Two battery leads end on a drone's power board at brass terminals 26 mm apart. Each terminal is a 13 mm square block with a 9 mm round boss that stands 3 mm above it; an M5 screw clamps a ring lug on the boss. The lugs are 1.5 mm thick with a 9 mm round barrel, its underside level with the lug's, that runs from 9 to 22 mm from the screw, and they point away from the board's middle, splayed 25° outward. They must not turn while the screws are tightened, nor touch the metal-cased speed controller below them, whose top is 1.6 mm lower than the blocks' tops and begins 13 mm beyond the screws. Behind the terminals, another unit begins 12 mm from the screws' line. The leads carry 44.4 V and up to 112 A. 100 a year.

One part can do both jobs if it lies between lugs and controller and hooks onto both bosses. Held at two points 26 mm apart, it can't turn with either screw.

It is printed in PA12 powder, which insulates and needs no tool for 100 a year. The floor rests on the terminal blocks, with a 9.3 mm hole over each boss. It is 2.5 mm thick, 0.5 mm less than the boss's height, so the screw clamps the lug on brass. Plastic in that joint would creep and let the contact loosen. Powder printing commonly holds ±0.3 mm, so a floor drawn only 0.2 mm lower than the boss could come out 3.1 mm thick and hold the lug 0.1 mm off the brass. The 0.5 mm leaves 0.2 mm at worst.

Under each lug the floor runs out 24 mm, 2 mm past the barrel's end, and covers the controller there. Two walls 1.5 mm thick and 9.4 mm apart stand beside each 9 mm barrel. They rise 7 mm above the floor, past the barrel's widest point, so the lug can't ride over them. The lugs hold the guard down, and it needs no screws.

The model, in build123d:

```python
"""Terminal guard. The origin lies over the board's middle, 42 mm from the screws' line, at the height of the terminal blocks' tops; z points up."""

import math
from build123d import *

TERMINAL_AT, TERMINAL_SIZE, TERMINAL_BOSS, TERMINAL_H = (13, 42), (13, 13, 7), 9, 10
RING_LUG_L = 22
BARREL_D = 9
RING_LUG_TURN = 25


def mirrored(at):
    return [at, (-at[0], at[1])]


TERMINALS = [Pos(x, y) * Rot(0, 0, -math.copysign(RING_LUG_TURN, x)) for x, y in mirrored(TERMINAL_AT)]  # each lug points along y

floor, inside = TERMINAL_H - TERMINAL_SIZE[2] - 0.5, BARREL_D + 0.4  # printed 0.3 mm too thick, the floor still lies below the boss's top
with BuildPart() as part:
    with BuildSketch():
        with Locations((0, TERMINAL_AT[1])):
            SlotOverall(2 * TERMINAL_AT[0] + TERMINAL_SIZE[0], TERMINAL_SIZE[1])
        with Locations(*TERMINALS):
            Rectangle(inside + 3, RING_LUG_L + 2, align=(Align.CENTER, Align.MIN))
            Circle(TERMINAL_BOSS / 2 + 0.15, mode=Mode.SUBTRACT)
    extrude(amount=floor)
    with Locations(*(lug * Pos(x, BARREL_D) for lug in TERMINALS for x, _ in mirrored((inside / 2 + 0.75, 0)))):
        Box(1.5, RING_LUG_L + 2 - BARREL_D, floor + BARREL_D - 2, align=(Align.CENTER, Align.MIN, Align.MIN))

result = part.part
```
